- The part turns a three-pole breaker's main shaft, Ø20, and works the middle pole. Datum: the shaft's axis, contacts open; angles from rearward, upward positive.
- Toggle pin Ø8 at radius 32 mm, 150°. Its two links leave 9 mm between them.
- Pole pin Ø8 at radius 36 mm, -69°. Its two links leave 9.2 mm.
- Closing turns the shaft by 55°. The pole pin and its links then stand 5° short of dead centre, which the angle between the pins decides.
- A rubber buffer, Ø20, ends the opening stroke. Its centre lies 2.5 mm ahead of the axis and 44.8 mm below.
- The pole end swings into a pocket whose floor is 45 mm behind the axis.
- Loads: closing, 33 J over 55° is 34 N·m mean, or 1.1 kN at the toggle pin; short circuit, at most 9.3 kN at the pole pin, nearly along the arm.
- 3,000 operations, 2,000 a year.

Two levers, one for the toggle and one for the pole, could be welded to the shaft separately. Then the welding jig would set the angle between them, and with it the 5° short of dead centre. Cut as one plate, that angle comes from the laser, and the middle pole's drive doesn't pass through a weld.

The plate is S355, which welds readily to the shaft. It is 8 mm thick, so the links run 0.5 to 0.6 mm clear on each side. In a short circuit the pole pin presses on 8 x 8 = 64 mm²: 9,300/64 = 145 MPa.

Round the shaft the hub has a radius of 16 mm, and straight flanks run from it to both eyes. The pole end has a radius of 9 mm. That is what meets the buffer when the contacts are open, and closed it clears the pocket's floor by about 1 mm.

The pin holes are reamed after welding, the pole pin's in line with those of the other poles' arms, since welding heat moves them.

The model, in CadQuery:

```python
"""Drive arm, about the shaft's axis, x; y is rearward and z up.

It is drawn with the pole pin straight rearward. Turned about x by POLE_ARM_OPEN, it stands as with the contacts open.
"""

import math
import cadquery as cq

ORIGIN = (0, 0)
POLE_ARM = 36
POLE_ARM_END = 9
POLE_ARM_OPEN = -69
LEVER_T = 8
PIN_D = 8
DRIVE_ARM = 32
DRIVE_ARM_OPEN = 150


def polar(about, radius, angle):
    return about[0] + radius * math.cos(math.radians(angle)), about[1] + radius * math.sin(math.radians(angle))


def bearing(start, end):
    return math.degrees(math.atan2(end[1] - start[1], end[0] - start[0]))


CRANK_EYE = polar(ORIGIN, DRIVE_ARM, DRIVE_ARM_OPEN - POLE_ARM_OPEN)


def arm(hub_radius, eye, eye_radius):
    """A flat piece about x = 0, drawn tight round the hub and the eye."""
    along = bearing(ORIGIN, eye)
    spread = math.degrees(math.acos((hub_radius - eye_radius) / math.dist(ORIGIN, eye)))
    return (
        cq.Workplane("YZ", origin=(-LEVER_T / 2, 0, 0))
        .moveTo(*polar(ORIGIN, hub_radius, along + spread))
        .threePointArc(polar(ORIGIN, hub_radius, along + 180), polar(ORIGIN, hub_radius, along - spread))
        .lineTo(*polar(eye, eye_radius, along - spread))
        .threePointArc(polar(eye, eye_radius, along), polar(eye, eye_radius, along + spread))
        .close()
        .extrude(LEVER_T)
    )


def make_drive_arm():
    holes = (
        cq.Workplane("YZ", origin=(-LEVER_T, 0, 0))
        .circle(20.1 / 2)
        .extrude(2 * LEVER_T)
        .pushPoints([(POLE_ARM, 0), CRANK_EYE])
        .circle(PIN_D / 2)
        .extrude(2 * LEVER_T)
    )
    return arm(16, (POLE_ARM, 0), POLE_ARM_END).union(arm(16, CRANK_EYE, 8)).cut(holes)


result = make_drive_arm()
```
